Two upright arms of a lift trolley stand 136 mm apart inside a mast, and one part must join them and pass the lifting chain's force into them. The chain runs 30 in front of this part's front face and 34.6 to the right of the middle between the arms, and pulls with up to 2,400 N. Its anchor block bolts on from the front: measured from that middle and the block's mid-height, by two M8 screws at 34.6 right, ±14 high, and three M6 screws at 16.6 right, at 0 and ±24. The lift works indoors; 300 trolleys are built a year.

The chain pulls in front of the web, so it twists it more than it bends it. With an 8 mm plate the lever is 34 to the plate's middle, and 2,400 x 0.034 = 82 N m. The nearer arm takes about three quarters of this, 62 N m. Across the two M8 holes, 112 of the 130 height remains: 62,000/(112 x 8²/3) = 26 MPa in shear, comfortable for S235.

So a flat rectangle, 136 x 130, is enough, laser cut with its holes. It fills the gap between the arms and is welded to both along its full height. It reaches 40 above the anchor's middle and 90 below.

The holes are clear ones, 9 and 6.6, so the screws go in from the rear, where there is room for a key, and pull the anchor block flat against the web.

CAD program (FreeCAD, mm):

```python
"""Trolley web. x = 0 midway between the arms, + to the right; y is the height above the ground with the trolley at its lowest,
so the anchor block's middle is at y = 470; z = 0 is the front face, and the plate's thickness runs to the rear."""

import math
import FreeCAD as App
import Part
from FreeCAD import Vector

WEB = 8
CHAIN_PITCH = 12.7
SPROCKET_TEETH = 17
SPROCKET_R = CHAIN_PITCH / 2 / math.sin(math.pi / SPROCKET_TEETH)
ARM_Y = 68
CROSS_Z = (380, 510)
ANCHOR_Z = 470
ANCHOR_PITCH = 28
COMB_HOLES = [(-18, k * 24) for k in (-1, 0, 1)]
CLEAR = {3: 3.4, 4: 4.5, 5: 5.5, 6: 6.6, 8: 9, 10: 11, 12: 13}
SIDES = (-1, 1)


def holes(places, d):
    """Round holes through the web."""
    return [Part.makeCylinder(d / 2, WEB + 2, Vector(x, y, -1)) for x, y in places]


piece = Part.makeBox(2 * ARM_Y, CROSS_Z[1] - CROSS_Z[0], WEB, Vector(-ARM_Y, CROSS_Z[0], 0))
piece = piece.cut(holes([(SPROCKET_R, ANCHOR_Z + side * ANCHOR_PITCH / 2) for side in SIDES], CLEAR[8]))
piece = piece.cut(holes([(SPROCKET_R + y, ANCHOR_Z + z) for y, z in COMB_HOLES], CLEAR[6]))

result = piece
Part.show(result)
```
